- Job: turn the drive from a vertical shaft onto the horizontal wheel axle of a small floor robot, 2 to 1, inside a turret.
- Pinion: acetal, 10 teeth, module 0.5, 20°, profile shift +0.3, tip radius 3.08 mm. It spans 4.0 to 7.4 mm above the axle's centre line, and its axis crosses the axle at right angles.
- Axle: 2 mm and knurled, with a shoulder 2.1 mm from the pinion's axis. It floats 0.1 mm each way along its bearing. A wheel is pressed on behind this part, and its inner face must end up 8 mm from the pinion's axis.
- The axle rocks 1.2° each way about the point where the axes cross, while the pinion stays put.
- A floor lies 6.5 mm below the axle's centre line.
- Torque: up to 30 mN·m, when the tyres slip on a rough floor. Speed: 176 rpm.
- Greased; some hair and dust get in. Yearly need: 200,000.

Bevel gears would need exact setting along both axes. A crown gear lets the pinion slide along its own axis without harm, which suits pressed-together parts. Two to one makes 20 teeth.

The teeth lie between radii of 4.9 and 6 mm, within the pinion's length, and each is shaped as the rack that rolls on the pinion at that radius. At 30 mN·m they carry 30 / 5.45 = 5.5 N, roughly 30 MPa at the root of a single tooth. That is the part's limit; PA6 is tough enough for it and runs well against acetal.

The roots stand 3.28 mm from the pinion's axis, 0.2 mm beyond its tips. Rocking uses 6 × tan 1.2° = 0.13 mm of that, and the axle's float could use another 0.1 mm, but the flanks close first. The backlash is 0.05 mm, and the pressure angle at the teeth's inner ends is 16.5°, so these bear on both sides once the gear comes 0.05 / (2 × tan 16.5°) = 0.08 mm nearer. Full rock brings them 4.9 × tan 1.2° = 0.10 mm nearer, so the axle must then slide about 0.02 mm outward, of the 0.1 mm that its float allows. The tooth load pushes it that way, and the teeth don't bottom; a sideways knock on a wheel can still press the flanks tight, before the bearing's end stops the axle.

The disc is 12.3 mm across, which leaves 0.35 mm to the floor, or 0.25 mm when the axle rocks. The hub runs from the shoulder at 2.1 mm back to 8 mm, so it sets the wheel without a spacer. The gear is injection moulded, parted behind the disc.

The part in FreeCAD (millimetres):

```python
"""Crown gear. z runs along the axle: the roots lie on z = 0, the teeth point to +z, and the pinion's axis crosses at z = 3.28."""

import math
import FreeCAD as App
import Part
from FreeCAD import Vector

PRESS_BORE = 1.95
WHEEL_X = 8
FINE = 0.5
SHIFT = 0.3
PRESSURE_ANGLE = 20
Z_TURRET = 10
Z_CROWN = 20
CROWN_FACE, CROWN_BACK, CROWN_NOSE = (4.9, 6), 1.3, 2.1
CROWN_X = FINE * (Z_TURRET / 2 + 1.25 + SHIFT)  # from the pinion's axis to the roots of the crown's teeth
HUB_D = 5


def cos(a):
    return math.cos(math.radians(a))


def lean(height, angle):
    return height * math.tan(math.radians(angle))


def taper(d, z0, z1, angle):
    """A round boss of diameter d at z0, which narrows toward z1."""
    height = abs(z1 - z0)
    return Part.makeCone(d / 2, d / 2 - lean(height, angle), height, Vector(0, 0, z0), Vector(0, 0, z1 - z0))


def bore(d, z0, z1, lead=0.3):
    """A hole from the mouth z0 to z1, with a lead-in."""
    mouth, way = Vector(0, 0, z0), Vector(0, 0, z1 - z0)
    hole = Part.makeCylinder(d / 2, abs(z1 - z0), mouth, way)
    return hole.fuse(Part.makeCone(d / 2 + lead, d / 2, lead, mouth, way))


def crown_tooth(radius):
    """A crown tooth's section at this radius: the rack that rolls on the turret pinion there. z = 0 is the root."""
    pitch, scale = FINE * Z_TURRET / 2, radius / (FINE * Z_CROWN / 2)
    angle, usual = math.acos(cos(PRESSURE_ANGLE) / scale), math.radians(PRESSURE_ANGLE)
    mate = 2 * pitch * scale * (FINE * (math.pi / 2 + 2 * SHIFT * math.tan(usual) - 0.1) / (2 * pitch) + math.tan(usual) - usual - math.tan(angle) + angle)
    step = math.pi * FINE * scale
    half = lambda z: min((step - mate - 0.1 * FINE) / 2 + (CROWN_X - z - pitch * scale) * math.tan(angle), 0.45 * step)
    points = [Vector(radius, s * half(z), z) for s, z in ((-1, -0.05), (1, -0.05), (1, 2.1 * FINE), (-1, 2.1 * FINE))]
    return Part.makePolygon(points + points[:1])


nose, back = CROWN_X - CROWN_NOSE, CROWN_X - WHEEL_X
disc = Part.makeCylinder(CROWN_FACE[1] + 0.15, CROWN_BACK, Vector(0, 0, -CROWN_BACK))
tooth = Part.makeLoft([crown_tooth(r) for r in CROWN_FACE], True, True)
teeth = [tooth.rotated(Vector(0, 0, 0), Vector(0, 0, 1), i * 360 / Z_CROWN) for i in range(Z_CROWN)]
bosses = [taper(4.4, 0, nose, 1), taper(HUB_D, -CROWN_BACK, back, 1)]
gear = disc.multiFuse(teeth + bosses).removeSplitter()
gear = gear.cut(bore(PRESS_BORE, nose, back, lead=0.2)).removeSplitter()

result = gear
Part.show(result)
```
